A control cabinet of 26 kg rides on a tracked robot. This foot joins the cabinet's aluminium floor to two rails on the robot's deck. Sizes: x forward, y across from the centreline, z up from the ground.
- The rails are 30 wide, at y ±110. Their tops are at z 382, and they start at x −320.
- M6 screws go down into the rails at x −308 and 30. They are driven from inside the cabinet.
- The cabinet's floor is at z 407 and overhangs the rails widely. It starts at about x −343, where the rear wall slopes up and back.
- Below z 385, keep within y ±210 and behind x 135.
- Cables rise through a 40 mm grommet for 3 mm sheet at x −20, y 0.
- Ramps, kerbs and jolts; 100 a year.

The foot has to span 25 mm in height and spread the cabinet's weight beyond the rails. A shallow channel does both, laser-cut from 3 mm 5052-H32 with two bends. It is the same family of metal as the cabinet's floor, so its upright edges can be welded to it.

It is 376 mm wide, so it supports the overhanging floor 63 mm further out on each side than the rails alone would. Its bottom lies flat on both rails. The four screw holes are 7 mm for M6, which allows for the spread of a welded cabinet.

At the rear the uprights are cut at 45°, from x −338 at the top to −320. They support the floor nearly to its end, while the bottom starts level with the rails. The 40 mm cable hole is in the middle.

CAD program (build123d, mm):

```python
"""Cabinet plinth."""

from functools import cache
from itertools import accumulate
from math import atan2, degrees, dist, radians, tan
from build123d import *

HULL_T = 3
HULL_TOP = 359
DECK_Z = HULL_TOP + HULL_T
DUCT_X, DUCT_D = -20, 40  # cable way from hull to cabinet
RAIL_H = 20
RAIL_Y = 110
RAIL_TOP = DECK_Z + RAIL_H
CAB_Z = (407, 602)
PLINTH_X, PLINTH_Y, PLINTH_T, PLINTH_SCREW_X = (-338, 122), 188, 3, (-308, 30)
CLEAR = {3: 3.4, 4: 4.5, 5: 5.5, 6: 6.6, 8: 9, 10: 11}


def outline(points, cut=fillet):
    """A closed outline through (x, y) or (x, y, size): a corner with a size is rounded, or chamfered."""
    if sum(a[0] * b[1] - a[1] * b[0] for a, b in zip(points, [*points[1:], points[0]])) < 0:
        points = points[::-1]
    with BuildSketch() as shape:
        Polygon(*[p[:2] for p in points], align=None)
        for x, y, size in (p for p in points if len(p) > 2):
            cut(shape.vertices().sort_by_distance((x, y, 0))[0], size)
    return shape.sketch


def slab(sketch, low, high, at=Location(), mode=Mode.ADD):
    extrude(at * Pos(0, 0, low) * sketch, high - low, mode=mode)


def pierce(d, points):
    """Round holes in a sketch."""
    with Locations(*points):
        Circle(d / 2, mode=Mode.SUBTRACT)


def runs_of(path):
    """How far along a bent sheet's section each corner lies."""
    return [0, *accumulate(dist(a, b) for a, b in zip(path, path[1:]))]


def on_sheet(path, x, run):
    """The place of a blank's point (x, run) on the bent sheet; z points into the metal."""
    runs = runs_of(path)
    k = max(i for i in range(len(path) - 1) if runs[i] <= run)
    heading = degrees(atan2(path[k + 1][1] - path[k][1], path[k + 1][0] - path[k][0]))
    return Pos(x, *path[k]) * Rot(heading, 0, 0) * Pos(0, run - runs[k], 0)


def fold(blank, path, t, radius=None):
    """Bends a blank, drawn as (x, run), along a section (y, z). The metal lies left of the path; radius is the inside one."""
    runs, radius = runs_of(path), radius or t
    headings = [degrees(atan2(b[1] - a[1], b[0] - a[0])) for a, b in zip(path, path[1:])]
    turns = [0, *[(b - a + 180) % 360 - 180 for a, b in zip(headings, headings[1:])], 0]
    setback = [(radius + t * (a > 0)) * tan(radians(abs(a) / 2)) if a else -20 for a in turns]
    for k in range(len(headings)):
        low, high = runs[k] + setback[k], runs[k + 1] - setback[k + 1]
        at = on_sheet(path, 0, runs[k]) * Pos(0, -runs[k], 0)
        slab(blank & outline([(-2000, low), (2000, low), (2000, high), (-2000, high)]), 0, t, at)
        if turns[k + 1]:
            axis = Axis((0, high, radius + t if turns[k + 1] > 0 else -radius), (1 if turns[k + 1] > 0 else -1, 0, 0)).located(at)
            for strip in (blank & outline([(-2000, runs[k + 1]), (2000, runs[k + 1]), (2000, runs[k + 1] + 0.01), (-2000, runs[k + 1] + 0.01)])).faces():
                box = strip.bounding_box()
                revolve(at * (Plane.XZ.offset(-high) * outline([(box.min.X, 0), (box.max.X, 0), (box.max.X, t), (box.min.X, t)])), axis, abs(turns[k + 1]))


PLINTH_PATH = [(-PLINTH_Y, CAB_Z[0]), (-PLINTH_Y, RAIL_TOP), (PLINTH_Y, RAIL_TOP), (PLINTH_Y, CAB_Z[0])]
PLINTH_SCREWS = [(x, y) for x in PLINTH_SCREW_X for y in (-RAIL_Y, RAIL_Y)]


def across_sheet(path, points):
    """Points (x, y) of the middle face of a symmetric bent sheet, in its blank."""
    way = 1 if path[-1][0] > path[0][0] else -1
    return [(x, runs_of(path)[-1] / 2 + way * y) for x, y in points]


def mirrored_blank(path, one_edge, other_edge):
    """A blank that is the same on both sides of its middle, from the points (x, run) along the first half of each edge."""
    whole = lambda points: [*points, *[(p[0], runs_of(path)[-1] - p[1], *p[2:]) for p in points[::-1]]]
    return outline(whole(one_edge) + whole(other_edge)[::-1])


@cache
def make_cabinet_plinth():
    wall = runs_of(PLINTH_PATH)[1]
    with BuildSketch() as blank:
        add(mirrored_blank(PLINTH_PATH, [(PLINTH_X[0], 0), (PLINTH_X[0] + wall - 7, wall - 7)], [(PLINTH_X[1], 0)]))
        pierce(CLEAR[6] + 0.4, across_sheet(PLINTH_PATH, PLINTH_SCREWS))
        pierce(DUCT_D, across_sheet(PLINTH_PATH, [(DUCT_X, 0)]))
    with BuildPart() as plinth:
        fold(blank.sketch, PLINTH_PATH, PLINTH_T)
    return plinth.part


result = make_cabinet_plinth()
```
